You are designing the housing that holds a pump shaft's two bearings and stands on the base. Stations count from the casing joint, negative towards the drive.

- Adapter: face at −56, 114.3 H7 bore, four M10 screws on 149.2 mm at 45°, reaching 15 mm in.
- Bearing 6307, 80 × 21, at −88 to −67: 2.0 kN radial, free to slide.
- Bearing 3308 A, 90 × 36.5, at −188 to −151.5: 1.1 kN radial, 1.7 kN thrust towards the pump.
- Lip seal 32 × 47 × 7, at −61.5 to −54.5.
- Cover: seats at −196, 115 mm across, 89.94 mm spigot, four M6 × 20 screws through 8 mm on 103 mm. A groove round the spigot, at −193 to −190, takes grease from the frame and leads it through a 3 mm hole to the bearing.
- Base: 136 mm below the axis; two 3/8 in bolts at −190, 138 mm apart.

Each bearing is greased in place, and spent grease needs a way out. Quantity: 1,500 a year.

The bearings must share one axis, so both seats are bored in one setting, at 80.016 and 90.016 mm. The larger bore faces the drive end, and the shaft goes in with both bearings already on. A shoulder at −151.5 takes the thrust. The inboard seat has no shoulder against the 6307, which floats.

Grey iron suits a stiff, lightly loaded body, and a cored sand casting gives its hollow middle. The walls round this chamber are 8 mm. It reaches lower than the bearing bores and collects spent grease, which leaves by an M10 × 1 plug hole in the floor.

One nipple hole feeds a 5.5 mm gap in front of the inboard bearing, so fresh grease crosses the balls. The other opens at the cover's spigot. A 15 mm flange gives the M10 screws their full thread. One leg, tied to the flange by a 9 mm keel, carries the rear sole.

The part in build123d (millimetres):

```python
"""Bearing frame."""

from math import cos, radians, sin, tan
from build123d import *

AXIS_H = 136
DRAFT = tan(radians(1.2))
EDGE = 0.5
CASING_TAP = (10, 1.5, 14, 17)
RING_BACK = -56
PILOT_D, PILOT_L, PILOT_PCD = 114.3, 4, 149.2  # pilot and bolt circle of a NEMA 143TC face
FOOT_W, FOOT_L, FOOT_T, FOOT_CORNER, FOOT_HOLE, FOOT_HOLE_Y = 168, 46, 10, 12, 10.5, 69
REAR_TOE = -164
FOOT_HOLE_BACK = 26
LEG_T = 9
REAR_LEG_W = 90
REAR_LEG_TOP_W = 70
REAR_LEG_LEAN = 28
FRAME_BACK, DRUM_R, DRUM_END, BARREL_R, BARREL_START = -200, 63, -163, 55, -151
FRAME_FLANGE_D, FRAME_FLANGE_T = 170, 15
SUMP_DEPTH, SUMP_SLOPE, KEEL_DEPTH, KEEL_T = 63, 15, 100, 9
FRAME_WALL = 8
TOP_BOSS_X, SIDE_BOSS_X, SIDE_BOSS_Z, FRAME_BOSS_D = -126, -130, -42, 27
NIPPLE_X, NIPPLE_Y, NIPPLE_TAP, GREASE_HOLE = -190, -68, 6, 5
PLUG_X, PLUG_Y, PLUG_TAP = -115, 20, (10, 1)  # spent grease leaves by a plug in the sump's floor
INBOARD, INBOARD_X = (35, 80, 21), -88  # 6307: bore, outside, width
OUTBOARD, OUTBOARD_X = (40, 90, 36.5), -188  # 3308, double-row angular contact, for the thrust
GREASE_GAP = 5.5  # before the inboard bearing, fed by a nipple on the far side
LIP_SEAL = (32, 47, 7)
LIP_STOP = 2.5
COVER_D = 115
COVER_PCD = 103
COVER_TAP = (6, 1, 14, 17)
COVER_SUNK = 4
H7 = 0.016
SLIP = 0.03
FRAME_NOSE = RING_BACK + PILOT_L
COVER_JOINT = FRAME_BACK + COVER_SUNK
FRAME_SEAL_X = FRAME_NOSE - LIP_STOP
OUTBOARD_STOP, INBOARD_END = OUTBOARD_X + OUTBOARD[2], INBOARD_X + INBOARD[2]
NIPPLES = [(NIPPLE_X, NIPPLE_Y), (INBOARD_END + GREASE_GAP / 2, FRAME_FLANGE_D / 2)]
CHAMBER_BACK, CHAMBER_FRONT = BARREL_START + 8, INBOARD_X - 5
SOLE, FOOT_HOLE_L = -AXIS_H, FOOT_T + (FOOT_W / 2 - FOOT_HOLE_Y) * DRAFT


def polar(r, angle):
    return r * cos(radians(angle)), r * sin(radians(angle))


def bolt_circle(pcd, count=4):
    """Places that straddle the centre lines."""
    return [polar(pcd / 2, (k + 0.5) * 360 / count) for k in range(count)]


def across(x):
    return Plane.YZ.offset(x)


def outline(points, plane=Plane.XY):
    """A face from corners (u, v) or (u, v, radius)."""
    with BuildSketch(plane) as face:
        Polygon(*[p[:2] for p in points], align=None)
        for u, v, radius in (p for p in points if len(p) == 3):
            fillet(face.vertices().sort_by_distance((u, v, 0))[0], radius)
    return face.sketch


def both_sides(points):
    """Corners for u > 0, followed by their mirror images."""
    return points + [(-u, *rest) for u, *rest in reversed(points) if u]


def turned(points, degrees=360):
    """A solid of revolution about X from corners (x, r) or (x, r, radius)."""
    with BuildPart() as body:
        revolve(outline(points), Axis.X, degrees)
    return body.part


def ring(x0, x1, bore, outside, degrees=360):
    return turned([(x0, bore / 2), (x1, bore / 2), (x1, outside / 2), (x0, outside / 2)], degrees)


def tap_drill(d, pitch):
    return round(d - pitch, 1)


def tapped_hole(d, pitch, thread_depth, drilled_depth):
    """A blind hole along +X, with the point of a 140 degree drill."""
    r = tap_drill(d, pitch) / 2
    return turned([(0, 0), (0, d / 2), (thread_depth, d / 2), (thread_depth, r), (drilled_depth, r), (drilled_depth + r * tan(radians(20)), 0)])


def through_hole(d, length, edge):
    """Along +X, chamfered at the mouth by this much and broken where it comes out."""
    r = d / 2
    return turned([(0, 0), (0, r + edge), (edge, r), (length - EDGE, r), (length + EDGE, r + 2 * EDGE), (length + EDGE, 0)])


def edges_at(part, x):
    return part.edges().filter_by(lambda e: all(abs((e @ t).X - x) < 1e-3 for t in (0, 0.5, 1)))


def boss(d, start, end):
    """A drafted boss along +X."""
    return turned([(start, 0), (end, 0), (end, d / 2, 1.5), (start, d / 2 + (end - start) / 10)])


def half_plan(front, length, width, z, corner):
    """Half of a level section of a foot, drafted from the parting at y = 0."""
    half, back = width / 2, front - length
    return outline([(back, 0), (front, 0), (front - half * DRAFT, half, corner), (back + half * DRAFT, half, corner)], Plane.XY.offset(z))


def foot(toe, width, top):
    """A sole plate that ends at x = toe, and a leg of this width that rises to the section top."""
    level = SOLE + FOOT_T
    with BuildPart() as casting:
        extrude(half_plan(toe, FOOT_L, FOOT_W, SOLE, FOOT_CORNER), 2 * FOOT_T, dir=(0, 0, 1))
        split(bisect_by=Plane((0, FOOT_W / 2, level), z_dir=(0, DRAFT, 1)), keep=Keep.BOTTOM)
        fillet(casting.faces().sort_by(Axis.Z)[-1].edges().filter_by(lambda e: e.center().Y > 1), 1.5)
        root = [half_plan(toe, LEG_T + flare, width + 2 * flare, level + dz, 3) for flare, dz in [(4, -2), (4, 1), (1, 3), (0, 7)]]
        loft([*root, half_plan(*top, 3)], ruled=True)
        mirror(about=Plane.XZ)
    return casting.part


def foot_holes(toe):
    with BuildPart() as holes:
        with Locations((toe - FOOT_HOLE_BACK, 0, SOLE)), GridLocations(0, 2 * FOOT_HOLE_Y, 1, 2):
            add(through_hole(FOOT_HOLE, FOOT_HOLE_L, EDGE), rotation=(0, -90, 0))
    return holes.part


def spigot(x, length, d):
    """The section of a spigot along +X for a bore of this size."""
    return [(x, d / 2 - SLIP), (x + length - 0.5, d / 2 - SLIP), (x + length, d / 2 - SLIP - 0.5)]


PILOT = spigot(RING_BACK, PILOT_L, PILOT_D)


def barrel_section(x, inset=0):
    """Round above, with a sump below."""
    r, depth = BARREL_R - inset, SUMP_DEPTH - inset
    corner = (r - depth * sin(radians(SUMP_SLOPE))) / cos(radians(SUMP_SLOPE))
    with BuildSketch(across(x)) as section:
        Circle(r)
        add(outline(both_sides([polar(r, -SUMP_SLOPE), (corner, -depth, 8), (0, -depth - corner * DRAFT)])))
    return section.sketch


def drafted(x0, x1, half):
    """A slab from x0 to x1 at y = +-half, which thickens toward the parting at y = 0."""
    rise = half * DRAFT
    with BuildPart() as slab:
        extrude(outline([(x0 - rise, 0), (x0, -half), (x1, -half), (x1 + rise, 0), (x1, half), (x0, half)]), 2 * AXIS_H, both=True)
    return slab.part


def frame_outside():
    with BuildPart() as body:
        extrude(barrel_section(BARREL_START), RING_BACK - BARREL_START, dir=(1, 0, 0))
        extrude(body.faces().sort_by(Axis.X)[0], BARREL_START - DRUM_END, taper=30)
        fillet(edges_at(body, BARREL_START), 7)
        with BuildPart() as flange:
            add(ring(BARREL_START, RING_BACK, 0, FRAME_FLANGE_D))
            add(drafted(RING_BACK - FRAME_FLANGE_T, 0, FRAME_FLANGE_D / 2 + 1), mode=Mode.INTERSECT)
        fillet(body.edges(Select.NEW).filter_by(lambda e: e.center().X < RING_BACK - 1), 4)
        add(turned([(FRAME_BACK, 0), (FRAME_BACK, DRUM_R, 3), (DRUM_END, DRUM_R, 14), (BARREL_START, BARREL_R, 10), (BARREL_START + 10, BARREL_R), (BARREL_START + 10, 0)]))
        add(turned([(RING_BACK, 0), *PILOT, (FRAME_NOSE, 0)]))
        add(Pos(NIPPLE_X, 0, 0) * Rot(Z=-90) * turned([(DRUM_R - 3, 0), (-NIPPLE_Y, 0), (-NIPPLE_Y, 6.5, 1.5), (DRUM_R - 3, 9.5)]))
        fillet(body.edges(Select.NEW), 4)
        add(Pos(TOP_BOSS_X, 0, 0) * Rot(Y=-90) * boss(FRAME_BOSS_D, BARREL_R - 5, BARREL_R + 3))
        fillet(body.edges(Select.NEW), 1.5)
        for side in (-90, 90):
            add(Pos(SIDE_BOSS_X, 0, SIDE_BOSS_Z) * Rot(Z=side) * boss(FRAME_BOSS_D, BARREL_R - 20, BARREL_R - 4))
            fillet(body.edges(Select.NEW), 2)
        keel = [(REAR_TOE + 4, -KEEL_DEPTH), (RING_BACK - 5, 2 - FRAME_FLANGE_D / 2), (RING_BACK - 5, 5 - SUMP_DEPTH), (REAR_TOE + REAR_LEG_LEAN - 6, 5 - SUMP_DEPTH)]
        extrude(outline(keel, Plane.XZ), KEEL_T / 2, both=True, taper=5)
        add(foot(REAR_TOE, REAR_LEG_W, (REAR_TOE + REAR_LEG_LEAN, LEG_T + 5, REAR_LEG_TOP_W, -SUMP_DEPTH + 6)))
    return body.part


def grease_chamber():
    with BuildPart() as chamber:
        extrude(barrel_section(CHAMBER_BACK, FRAME_WALL), CHAMBER_FRONT - CHAMBER_BACK, dir=(1, 0, 0))
        fillet(edges_at(chamber, CHAMBER_BACK) + edges_at(chamber, CHAMBER_FRONT), 4)
    return chamber.part


OUTBOARD_R, INBOARD_R, LIP_R, LIP_WALL_R = (OUTBOARD[1] + H7) / 2, (INBOARD[1] + H7) / 2, LIP_SEAL[1] / 2, LIP_SEAL[0] / 2 + 2
RECESS_R = COVER_D / 2 + 0.5
FRAME_BORES = [(FRAME_BACK, RECESS_R + EDGE), (FRAME_BACK + EDGE, RECESS_R), (COVER_JOINT, RECESS_R), (COVER_JOINT, OUTBOARD_R + 0.5), (COVER_JOINT + 1, OUTBOARD_R),
               (OUTBOARD_STOP, OUTBOARD_R), (OUTBOARD_STOP, INBOARD_R + 0.4), (CHAMBER_FRONT, INBOARD_R + 0.4), (CHAMBER_FRONT + 1.5, INBOARD_R),
               (INBOARD_END + GREASE_GAP, INBOARD_R), (INBOARD_END + GREASE_GAP, LIP_R + 0.4), (INBOARD_END + GREASE_GAP + 1, LIP_R),
               (FRAME_SEAL_X, LIP_R), (FRAME_SEAL_X, LIP_WALL_R), (FRAME_NOSE, LIP_WALL_R)]

with BuildPart() as frame:
    add(frame_outside())
    chamfer(edges_at(frame, RING_BACK).sort_by(SortBy.LENGTH)[-1:] + frame.faces().sort_by(Axis.Z)[0].edges(), EDGE)
    add(grease_chamber(), mode=Mode.SUBTRACT)
    add(turned([(FRAME_BACK, 0), *FRAME_BORES, (FRAME_NOSE, 0)]), mode=Mode.SUBTRACT)
    with Locations(across(RING_BACK)), Locations(*bolt_circle(PILOT_PCD)):
        Cylinder(CASING_TAP[0] / 2, 2 * FRAME_FLANGE_T + 6, mode=Mode.SUBTRACT)
    with Locations(*[(COVER_JOINT, y, z) for y, z in bolt_circle(COVER_PCD)]):
        add(tapped_hole(*COVER_TAP), mode=Mode.SUBTRACT)
    with Locations(*[Plane((x, y, 0), z_dir=(0, y, 0)) for x, y in NIPPLES]):
        CounterBoreHole(GREASE_HOLE / 2, NIPPLE_TAP / 2, 8, -NIPPLE_Y)
    with Locations((PLUG_X, PLUG_Y, -SUMP_DEPTH)):
        Cylinder(PLUG_TAP[0] / 2, 3 * FRAME_WALL, mode=Mode.SUBTRACT)
    add(foot_holes(REAR_TOE), mode=Mode.SUBTRACT)

result = frame.part
```
